Inside a pipette's handle, a bar carries the thumb's ejecting push 6.4 mm straight down, with 30 N in use and 80 N in a jam; 3,000 are needed a year. It runs in a gap 3.2 mm deep between the chassis and two runners on the shell, which stand 7.2 mm apart and leave room for a spring between them, and heights count from the cross-pin of a rocker, 2 mm thick and 7.6 long on an arm 5 wide and 4.2 high, which it must take along: the button's 5 mm square stem arrives from the front at 72 mm and is held by a 2.2 mm tapping screw from behind, and at 34 mm a chassis lug, 4 mm wide and 2 thick, stops the bar's return and carries its 3.7 mm spring, 13.5 mm long as fitted. A collar's pad, 6 mm wide, lies 6 mm below the pin and 3.4 to 4.6 mm behind the gap; it sinks 1 mm for each 2.08 mm of the bar, until the bar meets it after 3.85 mm and drives it directly. Behind the gap, a shelf of the chassis begins 3 mm above the pin.

The bar first drives a rocker and later the collar itself, and its lower end is shaped by that change. When the bar has moved 3.85 mm the pad has moved 1.85, so the gap to close is 2 mm. The toe's underside therefore lies 6 - 2 = 4 mm below the pin.

The rocker's pin sits in a slot 8 mm wide, which leaves only 1.2 mm of the 10.4 mm bar on each side. Cheeks deepen these strips from 2.8 to 4.8 mm. If the toe takes all 80 N, its load bends the bar most just above them, with 80 x 5.6 / 6.5 = 69 MPa. Without cheeks the strips would see 80 x 5.6 / 3.1 = 145 MPa, more than damp PA6-GF30 bears.

Higher up, a 4.2 mm slot holds the spring round a small peg, and its lower end meets the lug. The bar is moulded from its top end, so that the glass fibres lie along it.

The model, in build123d:

```python
"""Push bar. Its toe reaches under the rocker, and meets the collar's pad. The rocker's cross-pin, here its nose, lies at z = 128.5; the front is toward -y"""

from math import radians, tan
from build123d import *

ADD = Mode.ADD
CUT = Mode.SUBTRACT
RIB_DRAFT = 0.6
PLAY = 0.2
CLEAR = 2.5
SPOT = 4.6
STRIP = 4.4
SHELF_Z = 131.5
BULKHEAD_Z = 162.5
PUSH, STEM_W, STEM_Z = 6.4, 5, 200.5
PUSH_BAR_W, PUSH_BAR_T, PUSH_BAR_Y, PUSH_BAR_TOP, POCKET = 10.4, 2.8, -11.8, 205, 0.6
SLOT_W = 4.2
SLOT_TOP = 178
PIVOT_Z = 128.5
NOSE_D = 2
NOSE_W = 7.6
ROCKER_T = 4.2
ROCKER_UNDER = 1.5
TAIL_W = 5
BUMP_R = 2.5
COLLAR_T = 2
TOE_Y = -7
COLLAR_TOP = PIVOT_Z - ROCKER_UNDER - BUMP_R
PUSH_BAR_MID = PUSH_BAR_Y - PUSH_BAR_T / 2


def lean(length, angle=RIB_DRAFT):
    return abs(length) * tan(radians(angle))


def at_y(y):
    """A sketch plane with x to the right and z up; it extrudes toward the front."""
    return Plane.XZ.offset(-y)


def rib(width, z0, z1, y0, y1, x=0, mode=ADD, draft=RIB_DRAFT):
    """A drafted block along y that has its sizes at y0."""
    with BuildSketch(at_y(y0)) as section:
        with Locations((x, (z0 + z1) / 2)):
            Rectangle(width, z1 - z0)
    extrude(section.sketch, y0 - y1, taper=draft, mode=mode)


def pegs(places, d, tip, root, mode=ADD, draft=RIB_DRAFT):
    """Drafted bosses or holes along y at each (x, z), d across at the tip."""
    planes = [Plane((x, tip, z), z_dir=(0, root - tip, 0)) for x, z in places]
    add([Solid.make_cone(d / 2, d / 2 + lean(root - tip, draft), abs(root - tip), p) for p in planes], mode=mode)


def posts(places, d, tip, root, mode=ADD, draft=RIB_DRAFT):
    """Drafted bosses or holes along z at each (x, y), d across at the tip."""
    planes = [Plane((x, y, tip), z_dir=(0, 0, root - tip)) for x, y in places]
    add([Solid.make_cone(d / 2, d / 2 + lean(root - tip, draft), abs(root - tip), p) for p in planes], mode=mode)


foot, toe, roof = COLLAR_TOP - COLLAR_T + PUSH - STRIP, PIVOT_Z - ROCKER_UNDER - PLAY, PIVOT_Z + ROCKER_T - 0.5
stop = BULKHEAD_Z + lean(PUSH_BAR_Y)
with BuildPart() as bar:
    with BuildSketch(at_y(PUSH_BAR_Y)):
        with Locations((0, (foot + PUSH_BAR_TOP) / 2)):
            Rectangle(PUSH_BAR_W, PUSH_BAR_TOP - foot)
        with Locations((0, (toe + roof) / 2)):  # window and slot for the rocker's nose
            Rectangle(TAIL_W + 2 * PLAY, roof - toe, mode=CUT)
        with Locations((0, PIVOT_Z)):
            Rectangle(NOSE_W + 2 * PLAY, NOSE_D + PLAY, mode=CUT)
        with Locations((0, (stop + SLOT_TOP) / 2)):
            Rectangle(SLOT_W, SLOT_TOP - stop, mode=CUT)
        with Locations((0, STEM_Z)):
            Circle(CLEAR / 2, mode=CUT)
    extrude(amount=PUSH_BAR_T)
    rib(PUSH_BAR_W, foot, SHELF_Z - 2 * PLAY, PUSH_BAR_Y, PUSH_BAR_Y + 2)  # cheeks stiffen the slot
    rib(NOSE_W + 2 * PLAY, toe, SHELF_Z, PUSH_BAR_Y, TOE_Y, mode=CUT, draft=-RIB_DRAFT)
    rib(PUSH_BAR_W, foot, toe, PUSH_BAR_Y, TOE_Y)
    posts([(0, PUSH_BAR_MID)], 2.2, SLOT_TOP - 1.8, SLOT_TOP, draft=5)  # spring peg
    pegs([(0, STEM_Z)], SPOT, PUSH_BAR_Y - POCKET, PUSH_BAR_Y, CUT)
    rib(STEM_W + PLAY, STEM_Z - STEM_W / 2 - 0.1, STEM_Z + STEM_W / 2 + 0.1, PUSH_BAR_Y - PUSH_BAR_T, PUSH_BAR_Y - PUSH_BAR_T + POCKET, mode=CUT)

result = bar.part
```
